Two gas lines have to share one small port in a bioreactor's headplate and enter the space above the culture. With heights from the plate's top face, the port has an M12 x 1 thread down to 13 mm, an 11 mm bore to a floor at 16 mm and a 6.3 mm hole on to the underside at 18 mm, and an O-ring of 2 mm cord lies on the floor; each line ends in a swivel elbow with an M7 x 1 thread 5 mm long, a 10 mm hexagon with a sealing ring, a 4 mm bore and a 13 mm collar, and its hose must pass over a capped port 25 mm high. Pressure reaches 0.5 bar, the whole is steamed at 121 °C, the body has 12 mm of room round its axis, and 200 are made a year.

Both gases meet in one turned 316L column, 16 mm in diameter, so they need only one port and no weld.

The elbows screw into opposite ends of one cross hole, 33 mm above the plate. At that height the underside of their 13 mm collars is at 26.5 mm, 1.5 mm over the capped port. Two milled flats give their sealing rings a plane seat. The flats are 12 mm apart: two 5 mm threads then leave a 2 mm gap in the middle, through which the gas reaches the passage down.

That passage is 4 mm wide, like the elbows' bores, and leaves 1 mm of wall in the 6 mm spigot. It is drilled from below and ends in the cross hole.

The column's foot seats on the plate and holds the nose 1.6 mm off the port's floor, so the 2 mm O-ring is squeezed 20%. A 13 mm waist runs round the column below the flats.

CAD program (OpenSCAD, mm):

```openscad
// Gas head. Joins two gas lines and leads them into the headspace.

$fn = 96;
eps = 0.01;

LID_T = 18;
SQUEEZED = 0.8;
PORT_LEAD = [0.5, 1.4];  // cone at the spigot's tip: off the radius, height

// M12 port
M12_D = 12;
M12_PITCH = 1;
M12_TUBE = 6;
M12_CORD = 2;
M12_RELIEF = 2;
M12_LENGTH = 10;
M12_DEPTH = 16;

PASSAGE_D = 4;
ELBOW_TAP = 7;
GAS_D = 16;
GAS_H = 41;
GAS_WAIST = [13, 21, 25];  // diameter, bottom, top
GAS_FLATS = [12, 15];      // width, height
ELBOW_Z = 33;

root = M12_D / 2 - 0.65 * M12_PITCH - 0.05;
nose = SQUEEZED * M12_CORD - M12_DEPTH;
stem = M12_TUBE / 2;

// Profile of what screws into a port: a coned spigot that carries the O-ring,
// a nose that squeezes it, the thread and its relief.
FOOT = [
    [stem - PORT_LEAD[0], -LID_T],
    [stem, PORT_LEAD[1] - LID_T],
    [stem, nose],
    [root, nose],
    [root, -M12_LENGTH],
    [M12_D / 2, M12_D / 2 - root - M12_LENGTH],
    [M12_D / 2, -M12_RELIEF],
    [root, -M12_RELIEF],
    [root, 0]
];

GAS_PROFILE = [
    [GAS_D / 2, 0],
    [GAS_D / 2, GAS_H - 0.5],
    [GAS_D / 2 - 0.5, GAS_H]
];

// What two flats, facing +x and -x, take away below top.
module flats(width, height, top) {
    translate([0, 0, top - height])
        linear_extrude(height + eps)
            difference() {
                square([width + 30, 40], center = true);
                square([width, 40 + 2 * eps], center = true);
            }
}

module ring(outer, inner, height, z = 0) {
    translate([0, 0, z])
        difference() {
            cylinder(d = outer, h = height);
            translate([0, 0, -eps])
                cylinder(d = inner, h = height + 2 * eps);
        }
}

module head() {
    difference() {
        rotate_extrude()
            polygon(concat([[0, -LID_T]], FOOT, GAS_PROFILE, [[0, GAS_H]]));

        ring(GAS_D + 1, GAS_WAIST[0], GAS_WAIST[2] - GAS_WAIST[1], GAS_WAIST[1]);
        flats(GAS_FLATS[0], GAS_FLATS[1], GAS_H);

        translate([0, 0, ELBOW_Z])
            rotate([0, 90, 0])
                cylinder(d = ELBOW_TAP, h = GAS_D + 2, center = true);

        translate([0, 0, -LID_T - eps])
            cylinder(d = PASSAGE_D, h = ELBOW_Z + LID_T + eps);
    }
}

head();
```
